On a steering spindle of 39.98 mm diameter sit two angular-contact bearings, 40 x 62 x 12 mm, a matched pair with its preload ground in. Taking the lower bearing's underside as zero, the upper one's underside is at 35 mm. This part keeps their inner rings, 47 mm across outside, apart while a locknut draws the stack against a shoulder. Round it, and standing still, is a 23 mm long tube with a bore of 56 mm that separates the outer rings. The spindle swings ±100° in a closed housing. Side loads on the wheel send up to about 3 kN along the stack. Yearly need: 800.

Length is what matters. At 23 mm it equals the tube round it, so the nut can be drawn up solid and the bearings keep the preload they were ground for. A longer or shorter ring would change it.

The outside is 46 mm: inside the 47 mm of the bearing rings, and 5 mm clear of the fixed tube. The bore of 40.1 mm slides over the spindle without locating on it. Both ends have 0.5 mm chamfers, which leaves a contact face of about 264 mm², so 3 kN presses with 11 MPa. Even with 20 kN more from the nut it would be 87 MPa, which aluminium 6061-T6 carries. But 20 kN would also shorten the ring by 0.017 mm, which the tube does not share, and so shift the preload. The nut is therefore drawn up to about 5 kN: that is more than the 3 kN of the side loads, and shortens the ring by only 0.004 mm.

It is a plain ring, turned from bar. Turning alone leaves the length some hundredths of a millimetre out, so its ends and the tube's are then ground in one setting, to the same length within 0.002 mm.

The model, in build123d:

```python
"""Spindle spacer. Its z starts at its own lower end, 12 mm above the lower bearing's underside."""

import math
from build123d import *

LEAD_IN = 0.5
STEER_BEARING = (40, 62, 12)
BEARING_SPAN = 35
SHOULDER_D = 46


def broken(corners):
    """A profile of (radius, z) points; a third number chamfers that corner."""
    points = []
    for k, (r, z, *size) in enumerate(corners):
        if not size:
            points.append((r, z))
            continue
        before = corners[k - 1][:2] if k else None
        after = corners[k + 1][:2] if k + 1 < len(corners) else None
        for other in (before, after):
            length = math.dist(other, (r, z))
            points.append((r + (other[0] - r) * size[0] / length, z + (other[1] - z) * size[0] / length))
    return points


def closed(corners):
    """The same for a profile that runs all round."""
    return broken([corners[-1][:2], *corners, corners[0][:2]])[1:-1]


def section(corners):
    """Half the section of a round piece, to revolve about z."""
    with BuildSketch(Plane.XZ) as half:
        with BuildLine():
            Polyline(closed(corners), close=True)
        make_face()
    return half.sketch


def ring(bore, outside, z0, z1, edge=0):
    """The section of a plain ring or disc."""
    size = (edge,) if edge else ()
    inner = size if bore else ()
    return [(bore / 2, z0, *inner), (outside / 2, z0, *size), (outside / 2, z1, *size), (bore / 2, z1, *inner)]


SPACER_L = BEARING_SPAN - STEER_BEARING[2]
SPINDLE_SPACER_SIZE = (STEER_BEARING[0] + 0.1, SHOULDER_D)

with BuildPart() as spacer:
    revolve(section(ring(*SPINDLE_SPACER_SIZE, 0, SPACER_L, LEAD_IN)), Axis.Z)

result = spacer.part
```
